This lid turns with a robot's column and roofs a fixed cable drum, Ø690 outside, whose top lies 9 mm below the column's ledge. The ledge runs from a Ø391 spigot to Ø432, with eight M6 threads on Ø412, from 22.5°. Angles count from the column's front. On top, M6 screws hold three cable clamps, in pairs 49, 49 and 37 apart, centred at radius 288 and 192°, 280 and 288°, 285 and 62°, turned 0, −22 and 36° from radial. Three more hold a bracket, in a row 325.5 from the axis square to 122°, at −72, 5 and 82 toward 32°. A grommet needs a 100 × 50 oval at radius 257, 135°, lying at 212°; a Ø10 gauge is pressed in at radius 298, 158°. Bracket and cables weigh 10 kg and may be pulled with 100 N, 435 mm up; splashes must stay out, and 300 are built a year.

The lid is a flat ring, Ø710 outside and Ø392 inside. The bore centres it on the spigot, and the rim overhangs the drum by 10 mm, so drips fall outside.

Thickness is a balance. With 6 mm, 3 mm are left over the drum's top as it turns, and M6 screws get a full diameter of thread in the plate itself, without nuts underneath that could catch the cables. The bracket's screws stand about 110 mm beyond the ledge: with the pull on the cables, 98 × 110 + 100 × 435 = 54,300 Nmm come on a strip 200 mm wide, of which the grommet's oval takes up to 100 mm. That makes 54,300 / (100 × 6² / 6) = 90 MPa, well below the steel's yield point of 235 MPa.

Steel S235 gives good threads at that depth. The laser cuts the outline, the oval and the eight fixing holes. Threads and the reamed gauge seat are made in a jig. The rim is broken on both sides, because hands reach round it, and then the lid is painted.

CAD program (build123d, mm):

```python
"""Drum lid."""

from math import cos, radians, sin, tan
from typing import NamedTuple
from build123d import *

PITCH = {3: 0.5, 4: 0.7, 5: 0.8, 6: 1, 8: 1.25, 10: 1.5, 12: 1.75, 16: 2, 20: 2.5}
CLEAR = {3: 3.4, 4: 4.5, 5: 5.5, 6: 6.6, 8: 9, 10: 11, 12: 13.5, 20: 22}
POINT = tan(radians(20))
LID_R, LID_BORE_R, LID_HEIGHT, LID_THICK = 355, 196, 168, 6
GAUGE_D = 10
GAUGE_HEAD = (14, 16)
ZEROING = {"A1": 45, "A2": -45, "A3": 90, "A4": 0, "A5": 0, "A6": 0}  # where each gauge stands over its notch
FEED_D = 23
CONDUIT_D = 35
ARCH_D = 55
JAW_BACK = 5
JAW_EAR = 14
LEDGE_R = 216
X = Vector(1, 0, 0)
Z = Vector(0, 0, 1)


def facing(origin, normal):
    """A work plane whose x runs along the piece's x, or down where it faces that way."""
    normal = Vector(normal).normalized()
    across = -Z if abs(normal.X) > 0.99 else X
    return Plane(origin, across - normal * across.dot(normal), normal)


def polar(r, angle):
    return r * cos(radians(angle)), r * sin(radians(angle))


def circle_of(d, count, start=0):
    return [polar(d / 2, start + 360 * k / count) for k in range(count)]


def spun(points, plane=Plane.XY, mode=Mode.ADD, blend=0, coves=()):
    """Revolves an outline of (radius, z) about the plane's normal; blend rounds its corners off the axis, but for the coves, each a corner with a radius of its own."""
    side = Plane(plane.origin, plane.x_dir, -plane.y_dir)
    with BuildSketch(mode=Mode.PRIVATE) as outline:
        with BuildLine():
            Polyline(*points, close=True)
        make_face()
        if blend:
            fillet([v for v in outline.vertices() if v.X > 0 and (round(v.X), round(v.Y)) not in dict(coves)], blend)
        for corner, r in coves:
            fillet(outline.vertices().sort_by_distance(Vector(corner))[0], r)
    return revolve(side * outline.sketch.face(), Axis(plane.origin, plane.z_dir), mode=mode)


class Holes(NamedTuple):
    """A pattern of drilled, reamed or tapped holes; sink is a counterbore or spot face (diameter, depth), cone a countersink's diameter."""
    face: Plane
    spots: list
    d: float
    depth: float
    kind: str = "drill"
    sink: tuple = (0, 0)
    over: float = 0
    fine: float = 0
    drilled: float = 0
    point: float = POINT
    cone: float = 0

    @property
    def pitch(self):
        return self.fine or PITCH[self.d]

    @property
    def pilot(self):
        """Diameter and full depth of the drilled hole."""
        if self.kind == "tap":
            core = self.d - self.pitch
            return round(core + 0.01, 1) if core < 13 else round(core * 2) / 2, self.drilled or self.depth + 3 * self.pitch
        return (round(self.d - (0.2 if self.d < 13 else 0.5), 1), self.drilled or self.depth + 2) if self.kind == "ream" else (self.d, self.depth)

    def cut(self):
        (core, deep), r, (sink, sunk) = self.pilot, self.d / 2, self.sink
        points = [(0, -deep - core / 2 * self.point * (core <= 25)), (core / 2, -deep)]
        points += [(core / 2, -self.depth), (r, -self.depth)] * (self.kind != "drill")
        points += [(r, -sunk), (sink / 2, -sunk), (sink / 2, self.over)] if sink else [(r, r - self.cone / 2), (self.cone / 2, 0)] if self.cone else [(r, self.over)]
        tool = spun([*dict.fromkeys(points), (0, self.over)], mode=Mode.PRIVATE)
        add([tool.moved(self.face.location * Pos(*spot)) for spot in self.spots], mode=Mode.SUBTRACT)

    def places(self, lift=0):
        """Where the screws' heads bear, lift above the face or the counterbore's floor."""
        return [self.face.location * Pos(*spot, lift - self.sink[1]) for spot in self.spots]

    def threads(self):
        return [{"male": False, "d": self.d, "pitch": self.pitch, "from": list(a.position), "to": list(b.position)}
                for a, b in zip(self.places(), self.places(self.sink[1] - self.depth))]


def tapped(face, spots, d, depth, **more):
    return Holes(face, spots, d, depth, "tap", **more)


def machine(*features):
    for feature in features:
        feature.cut()


MIDDLE = [(0, 0)]


def jaw_spots(d):
    return [(way * (d + JAW_EAR) / 2, 0) for way in (1, -1)]


def gauge_hole(seat, depth, sunk=0, over=0):
    """The reamed seat of a zeroing gauge, on the floor of a counterbore if it is sunk"""
    return Holes(seat.offset(sunk), MIDDLE, GAUGE_D, sunk + depth, "ream", (GAUGE_HEAD[0] + 4, sunk) if sunk else (0, 0), over)


NOTCH_POST_AT = (298, 203)
LID_HOLES = tapped(facing((0, 0, LID_HEIGHT), -Z), circle_of(LID_BORE_R + LEDGE_R, 8, 22.5), 6, 12)


def pierce(spots, d):
    with Locations(*spots):
        Circle(d / 2, mode=Mode.SUBTRACT)


CLINCH_NUT = (8.7, 0.9, 11, 4)  # M6: diameter and length of its shank and of its body


def clamp_holes(face, thick, d=CONDUIT_D):
    """Tapped in plate; thinner sheet takes self-clinching nuts."""
    return tapped(face, jaw_spots(d), 6, thick + 2.5) if thick >= 6 else Holes(face, jaw_spots(d), CLINCH_NUT[0], thick)


def lying(r, angle, z, normal=Z, turn=0):
    """The seat of a clamp on a level plate; its conduit runs round the column's axis, but for the turn."""
    return Plane((*polar(r, angle), z), polar(1, angle + turn), normal)


ARCH_ANGLE = 122
ARCH_OUT = 262
ARCH = Plane((*polar(ARCH_OUT, ARCH_ANGLE), LID_HEIGHT), polar(1, ARCH_ANGLE - 90), polar(-1, ARCH_ANGLE))
BRACKET_THICK, BRACKET_FOOT = 5, 40
BRACKET = ARCH.offset(-ARCH_D / 2 - JAW_BACK - BRACKET_THICK)
BRACKET_FEET = [(x, 22 - BRACKET_FOOT - 8) for x in (-72, 5, 82)]
LID_CLAMPS = [clamp_holes(face, LID_THICK) for face in (lying(288, 192, LID_THICK), lying(280, 288, LID_THICK, turn=-22))]
FEED_CLAMP = clamp_holes(lying(285, 62, LID_THICK, turn=36), LID_THICK, FEED_D)  # holds the conduit to the A2 motor
LID_BRACKET_HOLES = tapped(Plane.XY.offset(LID_THICK), [tuple(BRACKET.from_local_coords((x, 0, z)))[:2] for x, z in BRACKET_FEET], 6, LID_THICK + 2.5)
A1_GAUGE_SEAT = Plane((*polar(NOTCH_POST_AT[0], NOTCH_POST_AT[1] - ZEROING["A1"]), LID_THICK))
LID_WORK = [*LID_CLAMPS, FEED_CLAMP, LID_BRACKET_HOLES, gauge_hole(A1_GAUGE_SEAT, LID_THICK + 2)]
LID_SLOT = (100, 50)
LID_SLOT_AT = Pos(-182, 182) * Rot(0, 0, 212)

with BuildPart() as lid:
    with BuildSketch():
        Circle(LID_R)
        Circle(LID_BORE_R, mode=Mode.SUBTRACT)
        pierce(LID_HOLES.spots, CLEAR[6])
        with Locations(LID_SLOT_AT):
            SlotOverall(*LID_SLOT, mode=Mode.SUBTRACT)
    extrude(amount=LID_THICK)
    machine(*LID_WORK)

result = lid.part
```
